One finger works this button for hours on an air hammer's handle, with about 20 N, and sometimes a hard squeeze of 100 N. It must stop on the housing, so that the squeeze doesn't reach the valve.

Datum: the trigger pin's axis and the flat floor of the housing's pocket, distances forward. The pocket is 15.2 mm wide at the floor, flat on top 13 mm above the axis, and round below, down to 11.1 mm. It widens outwards.

The button moves 5 mm. It sits on a steel pin whose knurled end, 4 mm in diameter and 6.5 mm long, reaches to 8.5 mm at rest. A return spring, 7 mm outside, pushes on the button at 2 mm. The spring lies in a cup, 8.2 mm in diameter, sunk into the floor. Expect oil and dirty gloves. 20,000 a year.

Oil, gloves and a shaped finger face point to a moulding; PA6-GF30 is stiff and stands oil. The mould parts on the back face, and the sides taper by 1°.

The back face stands 5 mm off the pocket floor at rest and lands on it at full travel. Its rim, about 90 mm², takes 100 N at roughly 1 MPa. The outline follows the pocket at 14 mm wide, with 0.6 mm of play on each side, so dirt doesn't jam it.

It is hollow from behind, with 1.5 mm side walls and 2 mm under the finger, so it cools evenly. A central hub, 7.6 mm across, reaches 3 mm behind the back face to meet the spring, and enters the 8.2 mm cup as the button moves. Its 3.97 mm hole is pressed over the knurl, with no screw or glue.

The finger face is hollowed on a 50 mm radius from top to bottom and crowned from side to side.

The model, in FreeCAD:

```python
"""Trigger button. Built along x, which points back, with the origin on the pin's axis in the back face, 5 mm ahead of the pocket's floor at rest."""

import math

import FreeCAD as App
import Part
from FreeCAD import Vector

ROUND_DROP = 3.5
BUTTON_W, BUTTON_TOP, BUTTON_BACK_X, BUTTON_WALL = 14, 10, 18, 2
DISH_X, DISH_R, CROWN = 11.3, 50, 1.8
HUB_D = 7.6
HUB_BORE = 3.97
HUB_X = 21
PIN_X = 14.5


def u_outline(x, width, top, inset=0):
    """The outline of the button or its hollow about the pin's axis: square on top, round below."""
    r = width / 2 - inset
    top = top - inset
    corner = 1.5 - inset
    bulge = corner * (1 - math.sqrt(0.5))
    p1 = Vector(x, r, -ROUND_DROP)
    p2 = Vector(x, r, top - corner)
    p3 = Vector(x, r - corner, top)
    p4 = Vector(x, corner - r, top)
    p5 = Vector(x, -r, top - corner)
    p6 = Vector(x, -r, -ROUND_DROP)
    curves = [
        Part.LineSegment(p1, p2),
        Part.Arc(p2, Vector(x, r - bulge, top - bulge), p3),
        Part.LineSegment(p3, p4),
        Part.Arc(p4, Vector(x, bulge - r, top - bulge), p5),
        Part.LineSegment(p5, p6),
        Part.Arc(p6, Vector(x, 0, -ROUND_DROP - r), p1),
    ]
    return Part.Wire([c.toShape() for c in curves])


def u_block(width, top):
    """The outline drawn 10 mm forward with 1 degree of draft."""
    inset = 10 * math.tan(math.radians(1))
    return Part.makeLoft(
        [u_outline(0, width, top), u_outline(-10, width, top, inset)], True, True
    )


def dish(behind):
    edge = DISH_R + behind + CROWN
    center = Vector(DISH_X - BUTTON_BACK_X - DISH_R, 0, -ROUND_DROP)
    p1 = center + Vector(0, -9, 0)
    p2 = center + Vector(0, -9, edge)
    p3 = center + Vector(0, 9, edge)
    p4 = center + Vector(0, 9, 0)
    profile = Part.Wire([
        Part.LineSegment(p1, p2).toShape(),
        Part.Arc(p2, center + Vector(0, 0, edge - CROWN), p3).toShape(),
        Part.LineSegment(p3, p4).toShape(),
        Part.LineSegment(p4, p1).toShape(),
    ])
    return Part.Face(profile).revolve(center, Vector(0, 1, 0), 360)


hollow = u_block(BUTTON_W - 3, BUTTON_TOP - 1.5).cut(dish(BUTTON_WALL))

hub_start = Vector(HUB_X - BUTTON_BACK_X, 0, 0)
hub = Part.makeCone(HUB_D / 2, HUB_D / 2 + 0.2, 12, hub_start, Vector(-1, 0, 0))
bore = Part.makeCylinder(HUB_BORE / 2, HUB_X - PIN_X + 1, hub_start, Vector(-1, 0, 0))

part = (
    u_block(BUTTON_W, BUTTON_TOP)
    .cut(hollow)
    .fuse(hub)
    .cut(bore)
    .cut(dish(0))
    .removeSplitter()
)

front = min(part.Faces, key=lambda f: f.CenterOfMass.x)
result = part.makeFillet(1, front.Edges)
Part.show(result)
```
